- Needed: 400,000 a year, two for each small desk fan, at the front.
- The leg carries the fan's ABS housing on the desk. Datum: centre of the housing's round Ø12 shoulder, z up into the housing, x toward the fan's outer side.
- A peg stands down from the shoulder, 7 mm long and 4.6 mm thick in y. At its root it spans x = -4.2 to 3.2. Its inner edge slopes outward by 18°, its outer edge inward by 1°.
- The underside lies 26 mm down the z axis, level with the desk; the axis is splayed 28° from upright.
- A self-adhesive pad, Ø6 x 1 mm, goes under it.
- Worst load: 13 N upward at the foot, from a hand leaning on the fan.
- The joint is permanent and should not show.

The joint is permanent and the housing is ABS, so the leg is ABS too and is solvent-cemented. It is injection moulded.

The mortise copies the peg with 0.15 mm of play in all and is 7.5 mm deep, so the leg seats on the shoulder and not on the peg's end. The two flat cheeks hold the cement, and the sloped edge lets the leg go on only one way round.

Outside, the leg starts at the shoulder's 12 mm, so the joint reads as a line, and tapers to about 8 mm. The sole is cut at 28° to lie flat on the desk, with its edge rounded 1.2 mm.

The foot is 26 sin 28° = 12 mm to the side of the shoulder, so 13 N bends the root with only about 160 N mm. That allows a hollow leg: a core of 4.2 to 3.4 mm runs on from the mortise to 3 mm above the sole and avoids a thick lump that would sink.

CAD program (CadQuery, mm):

```python
"""Leg."""

from math import radians, tan
import cadquery as cq


def slope(angle):
    return tan(radians(angle))


DRAFT = 1
PLAY = 0.15
LEG_SPLAY = 28
LEG_L = 26
LEG_D = 12
LEG_TAPER = 4.3
LEG_BAND = 1
SOLE_R = 1.2
PEG_INNER = 4.2
PEG_OUTER = 3.2
PEG_T = 4.6
PEG_L = 7
SLIDES_AT = 45  # the housing's side cores draw this far from upright, and the peg's inner edge slopes to suit
PEG_LEAN = SLIDES_AT - LEG_SPLAY + DRAFT
SOLE = cq.Plane(cq.Location((0, 0, -LEG_L), (0, LEG_SPLAY, 0)))


def turned(points, rounds=()):
    """A solid of revolution about z from (radius, height) points; rounds: (index of a point, radius)."""
    profile = cq.Sketch().polygon([*points, points[0]])
    for k, radius in rounds:
        corner = cq.NearestToPointSelector((*points[k], 0))
        profile = profile.vertices(corner).fillet(radius).reset()
    return cq.Workplane("YZ").placeSketch(profile).revolve(360, (0, 0, 0), (0, 1, 0))


def peg(play, length):
    """A leg's tenon, or its mortise: two parallel cheeks take the cement, and the sloped inner edge keys it"""
    inner, outer = PEG_INNER + play / 2, PEG_OUTER + play / 2
    return (
        cq.Workplane("XZ")
        .polyline([
            (-inner, 0),
            (length * slope(PEG_LEAN) - inner, -length),
            (outer - length * slope(DRAFT), -length),
            (outer, 0),
        ])
        .close()
        .extrude((PEG_T + play) / 2, both=True)
        .edges("not #Z")
        .fillet(1)
    )


socket, past = PEG_L + 0.5, LEG_L + LEG_D / 2
leg = turned([
    (0, 0),
    (LEG_D / 2, 0),
    (LEG_D / 2, -LEG_BAND),
    (LEG_D / 2 - past * slope(LEG_TAPER), -past),
    (0, -past),
])
leg = leg.cut(cq.Workplane(SOLE).rect(4 * LEG_D, 4 * LEG_D).extrude(-2 * LEG_D))
leg = leg.faces("<Z").edges().fillet(SOLE_R)
# the mortise, and a core below it
leg = leg.cut(peg(PLAY, socket))
core = turned([(0, -socket), (2.1, -socket), (1.7, 3 - LEG_L), (0, 3 - LEG_L)], [(2, 1)])
leg = leg.cut(core.translate((0.6, 0, 0)))

result = leg
```
